- The job: upper floor of a quadcopter frame, pressing four arm roots down onto a lower floor and reaching forward to carry a camera and a circuit board.
- All positions in mm from the middle of the flight stack, +y to the nose.
- M3 root screws arrive from below at (±26, 18) and (±26, -19.5). They must find a thread here, since boards above leave no room for a spanner. Each clamps with about 2,000 N.
- M3 screws pass through into 6 mm posts standing on top at (±28, 29.5), (±25.5, -33) and (±18, 105).
- Flight-stack screws, M3, pass on 30.5 and 20 squares about the datum, and wires pass between them.
- Front board: centred at y = 68, on a 30.5 square (M3) or a 20 square (M2).
- Cables along the edges need places for 2 mm wide ties.
- At full thrust each arm pushes inward with about 900 N, at 31 degrees (front) or 40 degrees (rear) to the cross axis.
- Yearly need: 3,000, without press tools. Keep it light.

A thread cut in thin sheet would be short: 2.3 mm holds fewer than five turns of M3. The four root screws therefore get 4.2 mm holes for clinch nuts, which stay put while the screws are driven from below. The other round M3 holes are plain, 3.2 mm.

The plate is routed from 2.3 mm 7075-T6. The push of two arms, about 1,460 N across the middle line, meets 28 mm of metal there, or about 23 MPa.

That leaves room to lighten it. A four-pointed window under the stack passes wires, and its tips double as the holes of the 20 mm square. Five windows run along the 33.5 mm wide nose beam, between the board's two rows of holes. Notches with a wider inner end open at the beam's edges and keep a cable tie from sliding. They are 2.2 mm wide, so this plate needs a 2 mm cutter.

The part in CadQuery (millimetres):

```python
"""Nose plate."""

import math
import cadquery as cq

FLOOR_T = 2.3
M3_CLEAR, M2_CLEAR = 3.2, 2.2
NUT_HOLE = 4.2  # seat of an M3 clinch nut, left sharp
BIG_PATTERN, SMALL_PATTERN = 30.5, 20  # standard squares of flight controllers and video transmitters
NOSE_POST = (18, 105)
FRONT_POST = (28, 29.5)
REAR_POST = (25.5, -33)
FRONT_BOLT, REAR_BOLT = (26, 18), (26, -19.5)
POST_EAR_R, BOLT_EAR_R = 4, 5
BEAM_W = 33.5
BAY_EAR_R, BAY_BLEND_R, BAY_BLEND_RUN = 3.8, 3, 5.5
NOSE_BAY = 68
NOSE_WINDOW, NOSE_WINDOW_MIDDLE = (10.5, 8.5), 59
WINDOWS, WINDOW_PITCH, WINDOW_R = 5, 12, 2
NOSE_DIAMOND = [(0, 94, 2.4), (3.5, 98.5, 1.5), (0, 104.5, 1.5), (-3.5, 98.5, 1.5)]
TIE_NOTCH_X, TIE_NOTCH_YS, TIE_NOTCH_L, TIE_NOTCH_W = 14, (38.5, NOSE_BAY), 4.5, 2.2
STAR_TIP_R, STAR_WAIST, STAR_SIDE_R = 1.7, 9, 16  # window under the stack; its tips are the 20 mm square
LIGHTENING_HOLE, LIGHTENING_HOLE_AT = 5, 18
REAR_EARS = [(*REAR_POST, POST_EAR_R), (37.5, -27.5, -8), (*REAR_BOLT, BOLT_EAR_R)]  # both plates have these, over and under the roots
FRONT_EARS = [(*FRONT_BOLT, BOLT_EAR_R), (39, 23, -8), (*FRONT_POST, POST_EAR_R)]
NOSE_PLATE_HEEL, NOSE_PLATE_WAIST, NOSE_PLATE_NECK = (0, -52, -27), (40.5, -0.5, -17), (BEAM_W / 2 + 4.5, 36, -4.5)
NOSE_PLATE_TIP = [(BEAM_W / 2 + 10, 93, -10), (*NOSE_POST, POST_EAR_R), (9.5, 108.5, -4.5), (0, 105, 5.5)]


def polar(length, angle, start=(0, 0)):
    return (start[0] + length * math.cos(math.radians(angle)), start[1] + length * math.sin(math.radians(angle)))


def both(*points):
    """Points of the right half, each followed by its twin on the left."""
    return [(side * x, y) for x, y in points for side in (1, -1)]


def square(size, y=0):
    return both((size / 2, y + size / 2), (size / 2, y - size / 2))


ROOT_BOLTS = both(FRONT_BOLT, REAR_BOLT)
STACK_HOLES = square(BIG_PATTERN)  # open through both floors and the arms, for the M3x30 screws that come with the buyer's flight stack
MIDDLE_POSTS = both(FRONT_POST, REAR_POST)


def outline(circles):
    """The closed wire round a run of circles (x, y, r) and their tangents, anticlockwise; a negative r is a hollow."""
    count = len(circles)
    headings = []
    for (x0, y0, r0), (x1, y1, r1) in zip(circles, circles[1:] + circles[:1]):
        headings.append(math.degrees(math.atan2(y1 - y0, x1 - x0) + math.asin((r0 - r1) / math.hypot(x1 - x0, y1 - y0))))
    x, y, r = circles[0]
    wire = cq.Workplane("XY").moveTo(*polar(r, headings[-1] - 90, (x, y)))
    for k, (x, y, r) in enumerate(circles):
        arrive, leave = headings[k - 1], headings[k]
        turn = (leave - arrive) % 360 - (360 if r < 0 else 0)
        wire = wire.threePointArc(*[polar(r, arrive - 90 + turn * part, (x, y)) for part in (0.5, 1)])
        if k < count - 1:
            following = circles[k + 1]
            wire = wire.lineTo(*polar(following[2], leave - 90, following[:2]))
    return wire.close()


def symmetric(right_half):
    """The outline of a plate from the circles of its right half, tail to nose."""
    return outline(right_half + [(-x, y, r) for x, y, r in reversed(right_half) if x])


def bay_ear(y):
    """The swelling of a floor plate's edge round a board screw."""
    hollow = BEAM_W / 2 + BAY_BLEND_R
    return [(hollow, y - BAY_BLEND_RUN, -BAY_BLEND_R), (BIG_PATTERN / 2, y, BAY_EAR_R), (hollow, y + BAY_BLEND_RUN, -BAY_BLEND_R)]


plate = symmetric([NOSE_PLATE_HEEL, *REAR_EARS, NOSE_PLATE_WAIST, *FRONT_EARS, NOSE_PLATE_NECK,
                   *bay_ear(NOSE_BAY - BIG_PATTERN / 2), *bay_ear(NOSE_BAY + BIG_PATTERN / 2), *NOSE_PLATE_TIP]).extrude(FLOOR_T)

windows = (
    cq.Workplane("XY", origin=(0, NOSE_WINDOW_MIDDLE, 0))
    .rarray(1, WINDOW_PITCH, 1, WINDOWS)
    .rect(*NOSE_WINDOW)
    .extrude(FLOOR_T)
    .edges("|Z")
    .fillet(WINDOW_R)
)

star = []
for angle in range(0, 360, 90):
    star += [(*polar(STAR_WAIST + STAR_SIDE_R, angle), -STAR_SIDE_R), (*polar(SMALL_PATTERN / math.sqrt(2), angle + 45), STAR_TIP_R)]

plate = (
    plate
    .cut(outline(NOSE_DIAMOND).extrude(FLOOR_T))
    .cut(windows)
    .cut(outline(star).extrude(FLOOR_T))
)

result = (
    plate.faces(">Z").workplane(origin=(0, 0, 0))
    # notches that keep a cable tie
    .pushPoints(both(*[(TIE_NOTCH_X, y) for y in TIE_NOTCH_YS]))
    .slot2D(TIE_NOTCH_L, TIE_NOTCH_W, 90)
    .cutBlind(-FLOOR_T)
    .pushPoints(both(*[(TIE_NOTCH_X + TIE_NOTCH_L / 2, y) for y in TIE_NOTCH_YS]))
    .rect(TIE_NOTCH_L, TIE_NOTCH_W)
    .cutBlind(-FLOOR_T)
    .pushPoints(ROOT_BOLTS)
    .hole(NUT_HOLE)
    .pushPoints([*STACK_HOLES, *MIDDLE_POSTS, *both(NOSE_POST), *square(BIG_PATTERN, NOSE_BAY)])
    .hole(M3_CLEAR)
    .pushPoints(square(SMALL_PATTERN, NOSE_BAY))
    .hole(M2_CLEAR)
    .polarArray(LIGHTENING_HOLE_AT, 0, 360, 4)
    .hole(LIGHTENING_HOLE)
)
```
